The top surface of a drone's left wing runs from 88 to 928 mm from the aircraft's centre, with the chord falling from 213 to 149 mm, the front edge swept 21.5° and a crest of 6.9% of the chord at 23%. It is glued to a foam lattice with cells up to about 30 mm wide, and it bridges a 36 × 47 mm servo window; a lower skin meets it at the chord plane. An elevon 460 mm long and 38 mm deep starts 462 mm out and hangs from a tape along its top edge. At 3 g the wing lifts 48 N, about 320 Pa over its area, and the surface must stay smooth, in sun and outdoors. We need 150 a year.

The lattice carries the shape, so the skin only has to span its cells and weigh little. I form it from 0.4 mm ASA sheet, which thins to 0.35 mm, and paint it. At 320 Pa a 30 mm strip of that skin bulges less than 0.1 mm, and the wider patch over the servo window about 0.11 mm, which still counts as smooth. A laminated skin would be stiffer, but takes hand lay-up for each wing.

Round the elevon the sheet is turned down into the wing. This closes the cove and stiffens the edge that the hinge tape pulls on. The turned walls lean 2° so that the skin leaves its tool, and stand 0.3 mm ahead of the hinge line.

The skin stops 0.1 mm short of the root and tip planes and 0.075 mm above the chord plane, so that it doesn't bear on its neighbours before the glue does. Inboard and outboard of the elevon its rear edge runs out from 0.35 mm to nothing over the last 4.6 mm. Forming can't do that, so the trimmed skin is sanded flat there from below.

The part in FreeCAD (millimetres):

```python
"""Left wing upper skin."""

import math
import FreeCAD as App
import Part
from FreeCAD import Vector

BOND = 0.075  # each half shell ends this far from the parting plane
ROOT_GAP = 0.1  # the skins of pod and wing each end this far from the root
ROOT_X, TIP_X = 88, 928
ROOT_LE, ROOT_CHORD = 175, 213
LE_SWEEP, TE_SWEEP = 21.5, 17.6
SKIN = 0.35
FOIL = (0.069, 0.23, 0.076, 0.68)  # upper face of a reflexed section: height, its place, slope of the flat tail, its start, in chords
DRAFT = 2
ELEVON_X = 462
ELEVON_LONG = 460
ELEVON_CHORD = 38
ELEVON_GAP = 0.3


def tan(angle):
    return math.tan(math.radians(angle))


def sin(angle):
    return math.sin(math.radians(angle))


def cos(angle):
    return math.cos(math.radians(angle))


def leading(x):
    return ROOT_LE + (x - ROOT_X) * tan(LE_SWEEP)


def chord(x):
    return ROOT_CHORD - (x - ROOT_X) * (tan(LE_SWEEP) - tan(TE_SWEEP))


def foil(share):
    """Height of the upper face at that share of the chord, in chords."""
    high, crest, slope, flat = FOIL
    if share >= flat:
        return slope * (1 - share)
    if share <= crest:
        return high * (1.5 * math.sqrt(share / crest) - 0.5 * (share / crest) ** 1.5)
    t = (share - crest) / (flat - crest)
    return (1 + 2 * t) * (1 - t) ** 2 * high + t * t * (3 - 2 * t) * slope * (1 - flat) - t * t * (t - 1) * (flat - crest) * slope


def foil_point(length, share, wall=0.0):
    """Distance behind the leading edge and height of a point that lies by wall under that face."""
    along, rise = 1e-4, foil(share + 1e-4) - foil(share)
    run = math.hypot(along, rise)
    return length * share + wall * rise / run, length * foil(share) - (wall * along / run if share else 0)


def wing_half(x0, x1, wall=0.0):
    """The upper half of the right wing, or the room in it; it reaches a little past the parting plane."""
    wires, (_, _, slope, flat) = [], FOIL
    level = -(3 + wall)
    parameters = [-0.6 / abs(foil_point(chord(x0), flat / 196)[1])] + [float(k) for k in range(15)]
    for x in (x0, x1):
        points = []
        for k in range(15):
            s, z = foil_point(chord(x), flat * (k / 14) ** 2, wall)
            points.append(Vector(x, -leading(x) - s, z))
        start = points[0] + Vector(0, 0.02, -0.6)
        end = points[-1] + Vector(0, -1, -slope) * ((abs(points[-1].z) + 0.6) / slope)
        nose = Part.BSplineCurve()
        nose.interpolate(Points=[start] + points, Parameters=parameters)
        # closed by a skirt down to that level
        corners = [points[-1], end, Vector(x, end.y, level), Vector(x, start.y, level), start]
        lines = [Part.LineSegment(p, q).toShape() for p, q in zip(corners, corners[1:])]
        wires.append(Part.Wire([nose.toShape()] + lines))
    return Part.makeLoft(wires, True, True)


TOP_ANGLE = math.degrees(math.atan(FOIL[2] / cos(TE_SWEEP)))
HINGE_Z = ELEVON_CHORD * tan(TOP_ANGLE)

HINGE_WAY, HINGE_ACROSS = Vector(cos(TE_SWEEP), -sin(TE_SWEEP), 0), Vector(sin(TE_SWEEP), cos(TE_SWEEP), 0)


def hinge_station(x):
    return leading(x) + chord(x) - ELEVON_CHORD / cos(TE_SWEEP)


def on_hinge(along, ahead=0.0, z=0.0):
    return Vector(ELEVON_X, -hinge_station(ELEVON_X), z) + HINGE_WAY * along + HINGE_ACROSS * ahead


def elevon_cove(wall=0.0):
    """The elevon's place in the right wing's upper skin, which is turned in all round it."""
    wires = []
    for high in (-6, 24):
        gap = ELEVON_GAP + wall + (high - HINGE_Z) * tan(DRAFT)
        ends = -ELEVON_GAP - gap, ELEVON_LONG + ELEVON_GAP + gap
        corners = [on_hinge(along, ahead, high) for along, ahead in ((ends[0], -80), (ends[0], gap), (ends[1], gap), (ends[1], -80))]
        wires.append(Part.makePolygon(corners + corners[:1]))
    return Part.makeLoft(wires, True, True)


def make_wing_skin():
    """The right wing's upper skin."""
    above = Part.makeBox(2200, 1500, 50 - BOND, Vector(-1100, -1200, BOND))
    skin = wing_half(ROOT_X + ROOT_GAP, TIP_X - ROOT_GAP).common(above)
    skin = skin.cut(elevon_cove())
    room = wing_half(ROOT_X - 5, TIP_X + 5, SKIN).cut(elevon_cove(SKIN))
    return skin.cut(room)


part = make_wing_skin()

result = part.mirror(Vector(0, 0, 0), Vector(1, 0, 0))
Part.show(result)
```
